A small joint drive must hold together on the bench before it is screwed into a robot. This part keeps its output bearing in and also locates the drive in the robot's plate.

- Bearing: crossed roller, 36 mm outside. Its outer ring reaches inward to 28.2 mm diameter and stands 2.05 mm out of the housing's face. The inner ring turns and mustn't be touched.
- Housing: 48 mm outside, with two M2 threads at 0 and 180° and four M2.5 threads at 45° to them, all on a 42 mm circle.
- Robot plate: a 48 mm recess, 1.5 mm deep, with a flat floor round a 29 mm opening for the output. Its four M2.5 screws pass through this part into the housing.
- Peak tilting moment on the bearing: 15 N m.
- 800 are needed each year.

I use the bearing's proud ring as the centring spigot. A 36.05 mm recess slips over it, and the outside, turned in the same piece, centres the drive in the plate.

The ring is 3 mm thick and its recess 2 mm deep. The bearing stands out 2.05 mm, so the screws close 0.05 mm of clamp onto it. The remaining 1 mm lip has a 31 mm bore: it covers 2.5 mm of the outer ring and stays well away from the inner one. A tilting moment of 15 N m lifts one side with about 15 / 0.028 = 540 N. Once mounted, the robot's plate backs the thin lip.

The two M2 screws hold the drive together by itself. Their heads are countersunk, because the front face must lie flat in the plate. Four 2.9 mm holes let the mounting screws through. Aluminium 7075 gives the lip its strength, and turning keeps recess and rim on one axis.

The part in CadQuery (millimetres):

```python
"""Small bearing retainer. Its front face, on the floor of the plate's recess, is z = 0; the housing's face is z = -3."""

import cadquery as cq

CLEAR = {1.6: 1.8, 2: 2.4, 2.5: 2.9, 3: 3.4, 4: 4.5, 5: 5.5, 6: 6.6}
BOND = 0.05
RETAINER, RETAINER_LIP = 3, 1  # the ring that keeps the output bearing in: its thickness, and what of it lies over the bearing
RETAINER_SCREW = (2, 8)
COUNTERSINK = 4.5

d, screw, screws, circle, bearing = 48, 2.5, 4, 42, (20, 36, 8)
race = (bearing[0] + bearing[1]) / 2
front = -RETAINER_LIP  # the output bearing's front face

bore, seat, hole = race + 3, bearing[1] + BOND, CLEAR[RETAINER_SCREW[0]]
outer, chamfer = d - BOND, 0.3

ring = (
    cq.Workplane("XZ")
    .polyline([
        (bore / 2, 0),
        (outer / 2 - chamfer, 0),
        (outer / 2, -chamfer),
        (outer / 2, -RETAINER),
        (seat / 2 + chamfer, -RETAINER),
        (seat / 2, -RETAINER + chamfer),
        (seat / 2, front),
        (bore / 2, front),
    ])
    .close()
    .revolve(360, (0, 0, 0), (0, 1, 0))
)

result = (
    ring
    .faces(">Z").workplane(origin=(0, 0, 0))
    .polarArray(circle / 2, 180 / screws, 360, screws)
    .hole(CLEAR[screw])
    .faces(">Z").workplane(origin=(0, 0, 0))
    .polarArray(circle / 2, 0, 360, screws // 2)
    .cskHole(hole, COUNTERSINK, 90)
)
```
